Outer part of the pressure tube in which a solenoid's armature slides; it leads the coil's flux into the armature and holds the end plug.

- Datum: the inner end, butt-welded to a ring 31 outside and 23 inside.
- Armature 22.7 mm on guide rings of 22.96; it comes out to 26.3 at most.
- Plug from 27.3 outward: spigot 22.96; an O-ring, 23.8 across before fitting, centred at 30.3; a cone from 32.6 to 34.5; a crest of 23.96 up to 35.5, edge R0.8; then a groove 20.4 mm across and 4 wide.
- The plug goes in last, with rubber seals that heat would ruin.
- Outside: a coil with a 31.3 bore; a seal on 31 mm up to 34.5; then a nut's mouth, 31.6 across and 4.5 deep, with an M30 thread behind it.
- Oil at 210 bar pushes the plug out.
- 40,000 a year.

Flux has to pass through the wall, so the sleeve is 430 stainless, turned from tube. After welding it is bored and honed in line with the ring.

The main question is how to hold the plug without heat. The pressure pushes with 21 × 415 mm² = 8.7 kN. A lip 3 mm thick is rolled into the plug's groove; across its root, between 24 and 30 mm, that makes 34 MPa of plain pull. The plug bears on the lip about 2.4 mm inside the middle of the root, so it also bends it: 8.7 kN × 2.4 mm / (π × 27 mm × 3²/6 mm²) adds about 165 MPa. The sum, about 200 MPa, is only just under the 205 MPa at which the softest 430 yields. The lip holds, but with little to spare, so the first rolled tubes must go through a pressure cycling test. The inner corner follows the plug's R0.8 edge, because a sharp bend there would start a crack.

Before the lip, the bore opens from 23 to 24 mm at 15 degrees. The O-ring passes the mouth freely and is then squeezed gradually instead of being cut.

The outside stays at 31 up to 34.5 for the coil's seal, then tapers to 30. The rolled lip falls to 24.8, so it clears the nut's mouth and thread.

The model, in CadQuery:

```python
"""Tube sleeve."""

from math import radians, tan
import cadquery as cq

STROKE = 3
TUBE_D = 31
TUBE_BORE = 23
POLE_Z, RIM_H = 34, 2.5  # the magnet pole's face, from the valve body's end, and the rim on it that carries the ring
SHIM_T = 0.3
RING_L = 9.5
SPIGOT_L = 12.2
ARMATURE_L = 32
ARMATURE_Z, FREE_TRAVEL = POLE_Z + SHIM_T + STROKE, 4
RING_Z = POLE_Z + RIM_H
PLUG_Z = ARMATURE_Z + ARMATURE_L + FREE_TRAVEL
SLEEVE_Z = RING_Z + RING_L
SLEEVE_L = PLUG_Z + SPIGOT_L - SLEEVE_Z
LIP_D, LAND_LEAD, CRIMP_D, CRIMP_W = 30, 1, 20.4, 4  # the sleeve's lip holds the plug
CREST_L, CREST_R = 1, 0.8  # the plug's crest, which the lip is rolled round
ROLLED_D, ROLLED_L = 24.8, 3.5
MOUTH_D, MOUTH_ANGLE = 24, 15  # the plug's O-ring clears the open lip, then meets a lead-in to ISO 3601-2
MOUTH_L = (MOUTH_D - TUBE_BORE) / 2 / tan(radians(MOUTH_ANGLE))

knee = SLEEVE_L - CRIMP_W
sleeve = (
    cq.Workplane("XZ")
    .moveTo(TUBE_BORE / 2, 0)
    .lineTo(TUBE_D / 2, 0)
    .lineTo(TUBE_D / 2, knee - LAND_LEAD)
    .lineTo(LIP_D / 2, knee)
    # the lip, rolled into the plug's groove
    .lineTo(ROLLED_D / 2, knee + ROLLED_L)
    .lineTo(ROLLED_D / 2, SLEEVE_L)
    .lineTo(CRIMP_D / 2, SLEEVE_L)
    .lineTo(CRIMP_D / 2, knee)
    .lineTo(MOUTH_D / 2 - CREST_R, knee)
    .tangentArcPoint((MOUTH_D / 2, knee - CREST_R), relative=False)
    .lineTo(MOUTH_D / 2, knee - CREST_L)
    .lineTo(TUBE_BORE / 2, knee - CREST_L - MOUTH_L)
    .close()
    .revolve(360, (0, 0, 0), (0, 1, 0))
)

result = sleeve
```
